The flight controller of a large multirotor must be kept from the rotors' shaking. Design the carrier between it and four gel mounts.

The controller weighs 110 g and measures 54 × 80 × 24 mm. It has two M3 threads in its underside, on its long centre line, 28 mm either side of the middle. Each gel mount is 12 mm across and 15 mm high, has M3 studs 8 mm long, gives 0.2 N/mm in every direction and wants to carry 35 to 55 g. The mounts' holes in the hub floor will follow your layout.

The rotors turn at about 21 Hz at lift-off and faster with the hose. Keep every natural frequency well below that. There is room for 190 mm across the controller and 84 mm along it. We build 60 aircraft a year.

The mounts need weight, and the controller alone gives each only 28 g. A plate of 5052 aluminium, 150 × 76 × 3.04 mm, adds 93 g, so each mount carries 51 g. The bounce frequency is then √(800 N/m / 0.203 kg) / 2π = 10 Hz.

Turning matters as much. A wide plate has much inertia, and mounts close to the middle have little leverage. At 33 and 18 mm from the centre lines, they give about 10 Hz in yaw. Near the plate's corners, at 65 and 28 mm, they would give about 18 Hz, close to the rotors' speed at lift-off.

Sway and tilt go together, because the centre of gravity of plate and controller lies 16 mm above the middle of the mounts. The faster of these motions comes to about 13 Hz, both across the controller and along it, and is the highest of all. Mounts begin to isolate at 1.4 times their frequency, here 18 Hz, so they still do so at 21 Hz, but lift-off is where they have least to spare.

The 33 mm also brings the nuts on the studs clear of the controller's side, which is 27 mm out. Two more 3.4 mm holes, 28 mm either side of the middle, take the controller's screws from below. The plate is flat, so one laser cut makes it, with 6 mm corners.

The part in FreeCAD (millimetres):

```python
"""Pilot tray."""

import FreeCAD as App
import Part
from FreeCAD import Vector

CLEAR = {3: 3.4, 4: 4.5, 5: 5.5, 6: 6.6}
TRAY_SIZE = (150, 76)
TRAY_T = 3.04
BUFFER_AT = (33, 18)
PILOT_SCREW = 28


def both_sides(half):
    """An outline that is symmetric about its first axis."""
    return half + [(p[0], -p[1], *p[2:]) for p in reversed(half)]


def four(x, y):
    return [(x, y), (-x, y), (-x, -y), (x, -y)]


length, width = TRAY_SIZE
tray = Part.makeBox(length, width, TRAY_T, Vector(-length / 2, -width / 2, 0))
corners = [e for e in tray.Edges if e.BoundBox.ZLength > TRAY_T / 2]
tray = tray.makeFillet(6, corners)

holes = [
    Part.makeCylinder(CLEAR[3] / 2, TRAY_T + 2, Vector(x, y, -1))
    for x, y in four(*BUFFER_AT) + both_sides([(0, PILOT_SCREW)])
]
tray = tray.cut(holes)

result = tray
Part.show(result)
```
